Behind the wearer's left ear, this piece is what touches the head and stops the sunglasses slipping. It sits on the end of a moulded copolyester temple. Datum: centre of the temple's end section, which is 3 mm thick and 6.7 mm high; x outboard, y back, z up.

From there the temple runs on as a tang about 1.7 mm thick; at its root it is 2.2 mm thick and 5.2 mm high. It curves inward to 45 degrees and passes x -6, y 8, z -5.6 (7.5 mm high there), ending near x -13.5, y 16, z -15.5. Three 1.6 mm holes go through it. Its outer face stays in view.

The grip presses on the head with about 0.7 N, at worst 2 N. Folded, it comes to rest on the back of the coated shield and must not scratch it. The open glasses also stand on it, on a table 22 mm below the datum. Sweat, hair and -20 to 55 °C. We need 50,000 a year.

Skin and a coated shield both want something soft, so I choose a thermoplastic elastomer, moulded over the tang in a second cavity. That needs no glue. The rubber flows through the three holes, which keep it from sliding along the tang. But they run straight through and the rubber ends flush in them, so they don't keep it from lifting off inward: the elastomer must be a grade that bonds to copolyester.

The rubber covers the inner face and the edges of the tang, while the outer face lies flush against the cavity wall. It is 0.65 to 1.1 mm thick on the inner face. Above and below the tang it spreads into a paddle up to 14 mm high, so the force falls on a broad patch. Its rounded lower end reaches the table.

Four slanting grooves, 0.8 mm wide and 0.25 mm deep, rib the inner face. Two of them have pits down to the tang, where pads in the mould hold it against the wall while the rubber fills. The weak spot is the edge where the rubber runs out thin against the tang's outer face.

CAD program (CadQuery, mm):

```python
"""Left grip.

The origin is at the middle of the glasses' front, at the height of the table.
The datum, the centre of the temple's end section, is at x 57.7, y 132, z 22.15; the axes point the same way.
"""

import cadquery as cq

REACH = 100  # length of a cut that goes right through
BROW_EDGE = 0.4
ARM_EDGE, CROWN = 0.55, 0.06
GRIP_NECK = [(57.7, 132, 3, 25.5, 18.8), (54.6, 135.9, 2.5, 23.6, 15.1, 22, 3, 0.6), (51, 140, 2.5, 23.4, 10.8, 45, 4, 0.6)]
GRIP_PADDLE = [GRIP_NECK[-1], (47.8, 143.1, 2.7, 19, 5.4, 45, 4, 0.7), (45, 146, 2.8, 15, 1, 45, 4, 0.8), (43.4, 147.9, 2.8, 12.4, 0, 45, 4, 0.9), (42.2, 149.4, 2.6, 10.4, 0.6, 45, 4, 0.9)]
TANG = [(58.5, 132, 3, 24.8, 19.6, 0, 0), (55.5, 135.9, 3.1, 22.7, 16.7, 0, 3), (52.1, 140, 3.4, 20.3, 12.8, 0, 4),
        (49.2, 143.1, 3.6, 16.6, 9, 0, 5), (46.4, 146, 3.6, 12.4, 5.2, 0, 5), (44.8, 147.9, 3.6, 9.4, 3.8, 0, 5)]
TANG_ROOT, ANCHOR_D, PROP_L = 0.8, 1.6, 2  # root radius; holes that key the rubber; pits where the mould bears on the tang
RIBS, RIB_PITCH, RIB_DROP, RIB_Z, RIB_L, RIB_W, RIB_DEEP, RIB_SLANT = 4, 2, 1.5, 9, 6.5, 0.8, 0.25, 60


def arm_section(x, y, thick, top, bottom, turn=0, lean=0, edge=ARM_EDGE):
    """A section of a temple or grip, crowned above and below for draft."""
    w, h = thick / 2, (top - bottom) / 2
    side = h - CROWN * w
    place = (
        cq.Location((x, y, bottom + h))
        * cq.Location((0, 0, 0), (0, 0, 1), turn)
        * cq.Location((0, 0, 0), (0, 1, 0), lean)
        * cq.Location(cq.Plane.XZ())
    )
    outline = (
        cq.Workplane(cq.Plane(place))
        .moveTo(-w, -side)
        .threePointArc((0, -h), (w, -side))
        .lineTo(w, side)
        .threePointArc((0, h), (-w, side))
        .close()
    )
    face = cq.Face.makeFromWires(outline.val())
    return face.fillet2D(edge, face.Vertices()).outerWire()


def loft(rows):
    """A smooth solid through the sections given by rows."""
    return cq.Workplane(obj=cq.Solid.makeLoft([arm_section(*row) for row in rows]))


def tang():
    """The tang, drawn on through the grip's outer face."""
    x, y, _, top, bottom = GRIP_NECK[0]
    z = (top + bottom) / 2
    # the step, against which its root is rounded
    step = cq.Workplane(origin=(x, y - 1, z)).box(REACH / 5, 1, REACH / 5, centered=(True, False, True))
    # holes that key the grip
    holes = (
        cq.Workplane("YZ")
        .pushPoints([(y, (top + bottom) / 2) for _, y, _, top, bottom, *_ in TANG[2:-1]])
        .circle(ANCHOR_D / 2)
        .extrude(REACH)
    )
    return (
        loft(TANG)
        .union(step)
        .edges(cq.selectors.BoxSelector((x - 5, y - 0.1, z - 5), (x + 5, y + 0.1, z + 5)))
        .fillet(TANG_ROOT)
        .cut(holes)
    )


def ear_end():
    """The smooth outside of grip and tang together."""
    return (
        loft(GRIP_NECK)
        .union(loft(GRIP_PADDLE))
        .faces("%PLANE")
        .faces(">Y")
        .edges()
        .fillet(BROW_EDGE)
    )


def grip_body(core):
    """The grip with the tang still in it."""
    x, y, thick, _, _, turn, *_ = GRIP_PADDLE[2]
    middle = cq.Plane(
        cq.Location((x, y, RIB_Z))
        * cq.Location((0, 0, 0), (0, 0, 1), turn)
        * cq.Location((0, -RIB_PITCH, 0))
        * cq.Location(cq.Plane.YZ())
    )
    places = [(RIB_PITCH * k, -RIB_DROP * k) for k in (n - (RIBS - 1) / 2 for n in range(RIBS))]
    end = ear_end()
    # grooves of even depth between the ribs
    grooves = (
        cq.Workplane(middle)
        .pushPoints(places)
        .slot2D(RIB_L, RIB_W, RIB_SLANT)
        .extrude(-thick)
        .cut(end.translate(middle.zDir * RIB_DEEP))
    )
    # pits down to the tang, in every other groove
    pits = (
        cq.Workplane(middle)
        .pushPoints(places[1::2])
        .slot2D(PROP_L, RIB_W, RIB_SLANT)
        .extrude(-thick)
        .cut(core)
    )
    return end.cut(grooves).cut(pits)


def make_left_grip():
    core = tang()
    return grip_body(core).cut(core)


result = make_left_grip()
```
